This part holds the stepper motor that drives the bed of a large 3D printer. Datums are the motor's axis, which lies level, and its mounting face.

The motor is a NEMA 17: 42 mm square, 500 g, pilot 22 mm, four M3 threads on a 31 mm square. A cross bar runs parallel to the axis, with its flat front face 32 mm behind it. A slot for M4 nuts runs along that face, 7.2 mm below the axis.

A 6 mm belt, its middle 20.5 mm out from the mounting face, runs from the motor's 12.2 mm pulley to an equal one 35 mm behind and 14.8 mm above. It is endless, so the motor must shift at least 1 mm either way to tension it. The belt pulls with up to 100 N. Indoors, 3,000 a year.

Bar face and motor face stand at right angles, so one bend joins them. The bracket is laser-cut from 2.5 mm S235 steel, bent and powder coated, and needs no press tool.

The pilot hole and the four screw holes are slots that let the motor slide 2.4 mm toward or away from the bar. That is ±1.2 mm, mostly along the belt's line.

The plate covers the motor's face, but only an 18 mm high ear runs back to the bend. The belt's lower run passes over the flange there with about 3 mm to spare, and a full-height one would be in its way. The flange lies flat on the bar. Its two 4.5 mm holes are 12 and 23 mm from the motor's face, on the slot's line.

The belt's pull acts about 19 mm from the middle of the sheet. At the ear that gives 1,900 N mm on a modulus of 18.75 mm³, or about 100 MPa, under half the steel's yield.

The model, in CadQuery:

```python
"""Y bracket."""

import math
import cadquery as cq

CLEAR = {2: 2.4, 3: 3.4, 4: 4.5, 5: 5.5}  # clearance holes
PLATE_T = 2.5
SKIN_T = 1.0
BEND = 2 * PLATE_T  # outer radius of a bracket's bend
CELL = 20
FOOT_H = 15
BASE_H = 40
BASE_TOP = FOOT_H + BASE_H
DECK_Z = BASE_TOP + SKIN_T
BAR_Y = 297
SHAFT_Y = 290
SHAFT_Z = 88
SHORT_BELT_C = 38
Y_MOTOR_X, Y_MOTOR_Y, Y_BRACKET_X, Y_MOTOR_SLIDE = -17, 255, (-29, -40), 2.4  # the motor slides to tension the short belt
Y_MOTOR_Z = SHAFT_Z - math.sqrt(SHORT_BELT_C**2 - (SHAFT_Y - Y_MOTOR_Y) ** 2)
MOTOR_S, MOTOR_PITCH, MOTOR_PILOT = 42, 31, 22  # NEMA 17

# About the motor's axis: x toward the front, y up, z toward the pulley.
half, root, slot = MOTOR_S / 2, Y_MOTOR_Y - (BAR_Y - CELL / 2) + BEND, DECK_Z + CELL / 2 - Y_MOTOR_Z
pilot = MOTOR_PILOT + 0.3

base = (
    cq.Workplane("XY")
    .polyline([
        (root, slot - 9), (-half, slot - 9), (-half, 3 - half), (3 - half, -half),
        (half - 3, -half), (half, 3 - half), (half, half - 3), (half - 3, half),
        (3 - half, half), (-half, half - 3), (-half, slot + 9), (root, slot + 9),
    ])
    .close()
    .pushPoints([(0, 0)])
    .slot2D(pilot + Y_MOTOR_SLIDE, pilot)
    .rarray(MOTOR_PITCH, MOTOR_PITCH, 2, 2)
    .slot2D(CLEAR[3] + Y_MOTOR_SLIDE, CLEAR[3])
    .extrude(PLATE_T)
)

# The bend and its leg, in profile
back, top = root - BEND, BEND + 24
diag = math.sqrt(0.5)
flange = (
    cq.Workplane("XZ", origin=(0, slot, 0))
    .moveTo(root, 0)
    .threePointArc((root - BEND * diag, BEND - BEND * diag), (back, BEND))
    .lineTo(back, top)
    .lineTo(back + PLATE_T, top)
    .lineTo(back + PLATE_T, BEND)
    .threePointArc((root - PLATE_T * diag, BEND - PLATE_T * diag), (root, PLATE_T))
    .close()
    .extrude(9, both=True)
    .edges("|X and >Z")
    .chamfer(2.0)
)
holes = (
    cq.Workplane("YZ", origin=(back, 0, 0))
    .pushPoints([(slot, Y_MOTOR_X - x) for x in Y_BRACKET_X])
    .circle(CLEAR[4] / 2)
    .extrude(PLATE_T)
)

result = base.union(flange.cut(holes))
```
